We need the rear and left walls of a prize machine's lower cabinet, 500 sets a year. Datum: the cabinet's centre at its underside, x right, y to the rear, z up.

The walls close round a floor tray and a top tray, each 717.6 x 777.6 mm outside. Their 15 mm flanges lie at z 0 to 15 and z 462 to 477. The front wall's inner face is at y -388.8, and the right wall ends at y 388.8. The outside may not exceed 725 x 785.

A flush service door, 536 x 316, sits in the rear at x 0, z 270 and needs 2 mm all round. A mains inlet sits at x -290, z 55: body 47.1 x 27.1, two M3 screws 20 above and below its middle.

Everything above, plus a leaning player, weighs 1,250 N. Indoors, kicked and mopped round; it's a visible face.

Two walls in one sheet need a single bend, and only two upright seams are left to weld and grind. I use 1.2 mm DC01, laser cut, folded, and powder coated after welding.

Strength doesn't set the gauge. Beside the door opening, 180 mm of rear wall and 780 mm of side wall remain, so even the whole load gives 1,250 / (960 x 1.2) = 1.1 MPa. Kicks and flatness matter more.

The piece is 477 mm high, the full height over both trays, whose flanges back it for welding. The left wall stops at y -388.8 and butts against the front wall's inner face.

The door opening is 540 x 320, which is the leaf plus 2 mm a side. The inlet's cut-out is 47.5 x 27.5, with 3.4 mm holes for its screws. The upper hole's edge stays 33 mm below the door opening, so the strip between them is sound.

The part in FreeCAD (millimetres):

```python
"""Cabinet rear."""

import FreeCAD as App
import Part
from FreeCAD import Vector
from math import sqrt

T = 1.2
CLEAR = {3: 3.4, 4: 4.5, 5: 5.5, 6: 6.6}
X, Y = 360, 390  # half width and half depth
YI = Y - T
PLINTH_TOP = 116
NECK_H = 64
CABINET_Z, CABINET_TOP = PLINTH_TOP + NECK_H, 657
SERVICE_W, SERVICE_H, SERVICE_Z = 536, 316, 450  # the keyed rear door
INLET_X, INLET_Z, INLET_W, INLET_H, INLET_SCREWS = -290, 235, 47.5, 27.5, [(0, -20), (0, 20)]  # C14 inlet with switch and fuse
DOOR_GAP = 2


def around(u, v, w, h, r=0):
    """A cutter through the back wall, centred on x = u and z = v."""
    box = Part.makeBox(w, T + 2, h, Vector(u - w / 2, YI - 1, v - h / 2))
    if r:
        box = box.makeFillet(r, [e for e in box.Edges if e.BoundBox.YLength > T])
    return box


def holes(d, spots):
    return [Part.makeCylinder(d / 2, T + 2, Vector(u, YI - 1, v), Vector(0, 1, 0)) for u, v in spots]


def corner_wall(x, y, h, way=1):
    """Two of a box's four walls: front and right, or (way = -1) back and left."""
    def at(u, v):
        return Vector(u * way, v * way, 0)

    def line(a, b):
        return Part.makeLine(at(*a), at(*b))

    def bend(r):
        u, v, k = x - 2 * T, -y + 2 * T, r / sqrt(2)
        return Part.Arc(at(u, v - r), at(u + k, v - k), at(u + r, v)).toShape()

    edges = [
        line((-x, -y), (x - 2 * T, -y)),
        bend(2 * T),
        line((x, -y + 2 * T), (x, y - T)),
        line((x, y - T), (x - T, y - T)),
        line((x - T, y - T), (x - T, -y + 2 * T)),
        bend(T),
        line((x - 2 * T, -y + T), (-x, -y + T)),
        line((-x, -y + T), (-x, -y)),
    ]
    return Part.Face(Part.Wire(edges)).extrude(Vector(0, 0, h))


def moved(spots, du, dv):
    return [(u + du, v + dv) for u, v in spots]


p = corner_wall(X, Y, CABINET_TOP - CABINET_Z, -1)
p = p.cut(around(0, SERVICE_Z - CABINET_Z, SERVICE_W + 2 * DOOR_GAP, SERVICE_H + 2 * DOOR_GAP))
p = p.cut(around(INLET_X, INLET_Z - CABINET_Z, INLET_W, INLET_H, 1))
p = p.cut(holes(CLEAR[3], moved(INLET_SCREWS, INLET_X, INLET_Z - CABINET_Z)))

result = p
Part.show(result)
```
